A table mirror stands on a rectangular open base, 190 mm from front to back. This rail is one short side of it and carries one upright.

Datum: the rail's outer face, underside and mid-length.

- At each end it meets a long rail, 28 mm wide and 28 mm high, at 45 degrees.
- Each corner holds a 4 mm plywood spline, 23.2 mm along the mitre and 17.2 mm across it, with two curved edges of 12.1 mm radius. The spline is centred on the mitre, 16 mm from both outer faces, with its underside 12.1 mm up. It must not show.
- The upright stands on top at mid-length. Its tenon is 60 mm wide, 5.8 mm thick and 15 mm long, centred 20.5 mm from the outer face.
- The upright brings 6 N of weight and a moment of 0.55 N m in any direction.
- Indoor use, 30 to 70% humidity.
- 400 a year.

The rail has to hold a tenon upright and make two hidden corner joints. I use ash, sawn to 45 degrees at the ends and routed for the rest.

The section follows the long rails, 28 x 28 mm. The mortise is 6 mm wide and 15.5 mm deep, which leaves 0.2 mm across the tenon and 0.5 mm below it for glue. It leaves 12.5 mm of wood underneath and 4.5 mm on the inner side.

A router leaves round ends. I make the mortise 64.8 mm long overall, so the tenon's square corners run into those ends and locate it within 0.2 mm lengthwise. No corners need chiselling.

The spline slots are 4.2 mm high and follow a 12.5 mm radius, so a disc cutter makes them and they stay blind. The top edges are rounded by 2 mm and the outer corners by 4 mm.

The model, in FreeCAD:

```python
"""Side rail."""

import math

import FreeCAD as App
import Part
from FreeCAD import Vector

GLUE = 0.2  # play in glued joints
PLY = 4  # panels and splines
BASE, RAIL = (265, 190), 28
BASE_R, BASE_EASE = 4, 2
BISCUIT_R, BISCUIT_DEPTH, BISCUIT_SHIFT = 12.5, 9, 2  # blind splines, set toward the inner corner
BISCUIT_Z = (RAIL - PLY) / 2
FRAME = (211, 292)
BOARD = 11
MORTISE = 6
MORTISE_ROOM = 0.5
TENON_NIP = 1.2  # a tenon's corners run so far into the mortise's two round ends, which locate it
FOOT_TENON = (60, 15)
WASHER_T = 2
STILE_RECESS = 1
SHOULDER_X = FRAME[0] / 2 - STILE_RECESS
INNER_X = SHOULDER_X + WASHER_T
MORTISE_INSET = BASE[0] / 2 - INNER_X - BOARD / 2

# The rail lies along x, with its outer edge on y = 0.
half = BASE[1] / 2
rail = Part.makeBox(BASE[1], RAIL, RAIL, Vector(-half, 0, 0))
corners = [e for e in rail.Edges if e.BoundBox.ZLength > RAIL / 2 and e.BoundBox.YMax < 0.01]
rail = rail.makeFillet(BASE_R, corners)
top_edges = [e for e in rail.Edges if e.BoundBox.ZMin > RAIL - 0.01]
rail = rail.makeFillet(BASE_EASE, top_edges)

# Mitred ends: the two 45 degree cuts start from the outer corners.
triangle = Part.makePolygon([
    Vector(-half - 1, -1, -RAIL),
    Vector(half + 1, -1, -RAIL),
    Vector(0, half, -RAIL),
    Vector(-half - 1, -1, -RAIL),
])
mitres = Part.Face(triangle).extrude(Vector(0, 0, 3 * RAIL))
rail = rail.common(mitres)

# Each biscuit slot is an arc centred just beyond its mitre.
beyond = (BISCUIT_R - BISCUIT_DEPTH) / math.sqrt(2)
biscuit_x = half - RAIL / 2 - BISCUIT_SHIFT + beyond
biscuit_y = RAIL / 2 + BISCUIT_SHIFT + beyond
for x in (-biscuit_x, biscuit_x):
    biscuit = Part.makeCylinder(BISCUIT_R, PLY + GLUE, Vector(x, biscuit_y, BISCUIT_Z))
    rail = rail.cut(biscuit)

mortise_x = (FOOT_TENON[0] - TENON_NIP) / 2  # centres of the round ends
r = MORTISE / 2
y0, y1 = MORTISE_INSET - r, MORTISE_INSET + r
outline = Part.Wire([
    Part.LineSegment(Vector(-mortise_x, y0, RAIL), Vector(mortise_x, y0, RAIL)).toShape(),
    Part.Arc(
        Vector(mortise_x, y0, RAIL),
        Vector(mortise_x + r, MORTISE_INSET, RAIL),
        Vector(mortise_x, y1, RAIL),
    ).toShape(),
    Part.LineSegment(Vector(mortise_x, y1, RAIL), Vector(-mortise_x, y1, RAIL)).toShape(),
    Part.Arc(
        Vector(-mortise_x, y1, RAIL),
        Vector(-mortise_x - r, MORTISE_INSET, RAIL),
        Vector(-mortise_x, y0, RAIL),
    ).toShape(),
])
mortise = Part.Face(outline).extrude(Vector(0, 0, -FOOT_TENON[1] - MORTISE_ROOM))
result = rail.cut(mortise)
Part.show(result)
```
